Design the housing for the pan bearings of a drone's gimbal. The gimbal also carries the landing legs, so landings pass through it.

Heights are from the middle of the housing, along its axis:
- Two 2 mm hub plates have their inner faces at ±15 and 36 mm holes on the axis. Bolts further out draw them together.
- Two flanged ball bearings, 20 × 32 × 7, have flanges of 35 × 1.5 mm on their outer sides. Their outer faces lie at ±18.5.
- A nut clamps the inner rings on a 23 mm spacer. That force must not pass through the balls.
- Three 25 mm tubes point at the axis and end at radius 26.
- Worst landing: 400 N along the axis and 62 N m of tipping.

The axis must turn freely and without play. One per craft, 30 a year.

Tipping sets the layout. With bearing centres 30 mm apart, 62 N m puts 2.1 kN on each seat, so both seats must be in line and well backed. I turn the housing from 6061 bar and bore both seats as one straight hole of 31.985 mm for a light press fit. They can't be out of line with each other.

The body is 38 mm across, with 3 mm of wall, and ends 7 mm short of the tubes. Its shoulders stand 30 mm apart and bear on the plates. Spigots of 35.95 mm centre it in their holes.

The lower spigot ends at −17 and carries that bearing's flange. The upper one ends at 16.7, not 17, so the second flange stays 0.3 mm clear. That bearing then comes to rest on the spacer, and the nut's force runs through inner rings and spacer only. A landing pushes against the press fits, and the upper flange backs them up.

The part in build123d (millimetres):

```python
"""Pan housing."""

from build123d import *

CLAMP_H = 15
SPIGOT = 2
PLAY = 0.05
SEAT_GRIP = 0.015
FLOAT = 0.3  # the second bearing of a housing stops on the spacer with its flange clear, so that nothing is clamped through the balls
PAN_SEAT = 32
PAN_HOUSING_D = 38
PAN_SPIGOT_D = 36


def section(points):
    """The half section (r, z) of a round piece."""
    return Face(Wire.make_polygon([(r, 0, z) for r, z in points]))


def step(d, z0, z1, low=0.0, high=0.0):
    """One diameter of a turned outside, with its chamfers."""
    r = d / 2
    return [(r - low, z0)] * bool(low) + [(r, z0 + low), (r, z1 - high)] + [(r - high, z1)] * bool(high)


def housing_outside(d, spigot):
    return step(spigot - PLAY, -CLAMP_H - SPIGOT, -CLAMP_H, 0.3) + step(d, -CLAMP_H, CLAMP_H) + step(spigot - PLAY, CLAMP_H, CLAMP_H + SPIGOT - FLOAT, high=0.3)


d = PAN_HOUSING_D
spigot = PAN_SPIGOT_D
seat = PAN_SEAT

end, r = CLAMP_H + SPIGOT, (seat - SEAT_GRIP) / 2
with BuildPart() as p:
    revolve(section(housing_outside(d, spigot) + [(r + 0.3, end - FLOAT), (r, end - FLOAT - 0.3), (r, 0.3 - end), (r + 0.3, -end)]), Axis.Z)

result = p.part
```
